- Four pads, two on each of two gripper fingers, hold microplates and other labware by their long sides.
- Each sits on a steel pin that stands out from the finger: 5.3 mm across for 3.6 mm, then stepping down to a 2 mm point that ends 6.8 mm from the finger's face.
- The point may touch the labware only once the pad is squeezed.
- Each finger presses with 19 N.
- Together the pads carry 1.2 kg, with a margin of two.
- They wear, and must be changed by hand without tools.
- 1000 a year.

The pad has to grip by friction and hold the point off until it is squeezed, so it should be soft and slightly longer than the pin. A plain length of rubber tube does both; it is cut off square, and no mould is needed.

I make it 7.5 mm long, 0.7 mm more than the pin, in rubber of 60 Shore A (about 4.4 MPa). The bore is 5 mm, so it stretches by 0.3 mm over the pin's head and stays on without adhesive, yet pulls off by hand. Outside it is 9 mm, which gives an end face of 44 mm². Each pad carries 9.5 N, or 0.22 MPa. That squeezes it by 9.5 × 7.5 / (44 × 4.4) = 0.37 mm, so the points stay 0.3 mm clear. They touch only if a pad is worn or pressed harder.

At a friction of 0.7 the four pads hold 2 × 19 × 0.7 = 26.6 N, as long as they carry all the force. The load weighs 11.8 N, so the margin is then 2.3. But once the points touch, they take the rest of the force. A pad 7 mm long, of 50 Shore A (about 2.2 MPa), would let them touch after 0.2 mm. It would then bear only 44 × 2.2 × 0.2 / 7 = 2.8 N, and 6.7 N would go to its steel point, whose friction is about 0.3 unless it bites. Together they would hold 4 × (2.8 × 0.7 + 6.7 × 0.3) = 15.9 N, a margin of 1.3 and not two. So the pad is longer and harder than that.

This asks something of two neighbours. The pin's length is reckoned from the pad's, so its designer is asked to keep the point at 6.8 mm, now 0.7 mm short of the pad's end. And when the gripper is parked, the pads lie in two pockets of its holder, where they would run 0.7 mm into the rounded corners. The holder's designer is asked to cut each pocket 2 mm further toward the middle, which leaves the pads 0.6 mm clear.

The part in build123d (millimetres):

```python
"""Pin cap."""

from functools import cache
from build123d import *

PAD_D = 9
PAD_L = 7.5  # squeezed by 0.37, it still keeps the pin's point, at 6.8, off the labware


def outline(*corners):
    """A polygon; a third number rounds that corner."""
    with BuildSketch() as sketch:
        Polygon(*[c[:2] for c in corners], align=None)
        for c in corners:
            if len(c) > 2:
                fillet(sketch.vertices().sort_by_distance((c[0], c[1], 0))[0], c[2])
    return sketch.sketch


def turned(*profile, mode=Mode.ADD):
    """Revolves a profile of (diameter, z) about the z axis."""
    revolve(Plane.XZ * outline(*[(d / 2, z, *r) for d, z, *r in profile]), Axis.Z, mode=mode)


def ring_of(outer, inner, zs):
    turned((inner, zs[0]), (outer, zs[0]), (outer, zs[1]), (inner, zs[1]))


@cache
def make_pin_cap():
    """A pad of rubber, 60 Shore A, pushed over the finger's pin; z runs outward from the finger's face."""
    with BuildPart() as cap:
        ring_of(PAD_D, 5, (0, PAD_L))
    return cap.part


result = make_pin_cap()
```
